Lowest length of a cantilever umbrella's mast. Heights are from its lower end, on its axis.

- Lower end: stands in a socket 76.6 mm square and 22 mm deep, which carries the weight and turns with it.
- Inside: a square bearing cap, 68.8 mm across with 8 mm cut corners, fills it from 441 to 471 mm. The cap needs about 1.2 mm of total play. It sits on a fixed post and can't rise.
- Top: joins the upright, a 76 mm square aluminium tube, which leans back by 11°. The axes cross at 505 mm.
- Loads: 820 Nm of bending at the crossing; 2 kN from the cap on one wall.
- Wind must not lift the mast off the cap, yet the mast has to be lowered over it on site.
- Rain, sun, pool-side air.
- 1,200 a year.

Socket and cap leave a tube of 76 mm outside and 70 mm inside: a 3 mm wall. Its section modulus is 20 cm³, so 820 Nm gives 41 MPa. The joint with the upright is welded, and 6061-T6 still keeps about 115 MPa there, which leaves room for the extra stress at a kink.

The tube is sawn from extrusion, square below and at 5.5° above. That is half of the lean, so both cut faces have the same outline.

To hold the mast down, I tap two M6 holes at 437 mm, 4 mm below the cap's underside. Screws go in from outside once the mast is down, and catch under the cap. The holes are in two neighbouring walls and 22 mm off their middles, because the cap's push bends a wall most in the middle. That still leaves them under the cap's flat, inside its cut corners. They are over 60 mm from the weld, and are masked when the tube is powder coated.

The model, in CadQuery:

```python
"""Mast foot. Z is measured from the ground: the tube's lower end is at Z = 165."""

from math import radians, tan
import cadquery as cq

DECK = 145
SKIN = 2
PAD_Z = DECK - SKIN
SPIGOT_L = 485
SPIGOT_CAP_H = 30
FLANGE_T = 8
INDEX_H = 10
DISC_T = 4
FLANGE_Z = PAD_Z + FLANGE_T
DISC_Z = FLANGE_Z + INDEX_H
HOLD_Z = FLANGE_Z + SPIGOT_L - SPIGOT_CAP_H - 4  # two screws in the mast lie under the cap and hold the mast down
HOLD_OFF = 22  # from the middle of the wall, where it bends most
MAST, MAST_T, MAST_R = 76, 3, 4
KINK_Z, LEAN = 670, 11
MAST_Z = DISC_Z + DISC_T
KINK_CUT = LEAN / 2

length = KINK_Z - MAST_Z + MAST
bore = (
    cq.Workplane("XY", origin=(0, 0, MAST_Z))
    .rect(MAST - 2 * MAST_T, MAST - 2 * MAST_T)
    .extrude(length)
    .edges("|Z")
    .fillet(MAST_R - MAST_T)
)
tube = (
    cq.Workplane("XY", origin=(0, 0, MAST_Z))
    .rect(MAST, MAST)
    .extrude(length)
    .edges("|Z")
    .fillet(MAST_R)
    .cut(bore)
)

rise = MAST * tan(radians(KINK_CUT))
mitre = (
    cq.Workplane("XZ")
    .polyline([
        (-MAST, KINK_Z - rise),
        (MAST, KINK_Z + rise),
        (MAST, KINK_Z + 2 * MAST),
        (-MAST, KINK_Z + 2 * MAST),
    ])
    .close()
    .extrude(MAST, both=True)
)

# M6
side_hole = (
    cq.Workplane("YZ", origin=(-MAST / 2 - 1, HOLD_OFF, HOLD_Z))
    .circle(6 / 2)
    .extrude(MAST_T + 3)
)
back_hole = (
    cq.Workplane("XZ", origin=(HOLD_OFF, MAST / 2 + 1, HOLD_Z))
    .circle(6 / 2)
    .extrude(MAST_T + 3)
)

result = tube.cut(mitre).cut(side_hole).cut(back_hole)
```
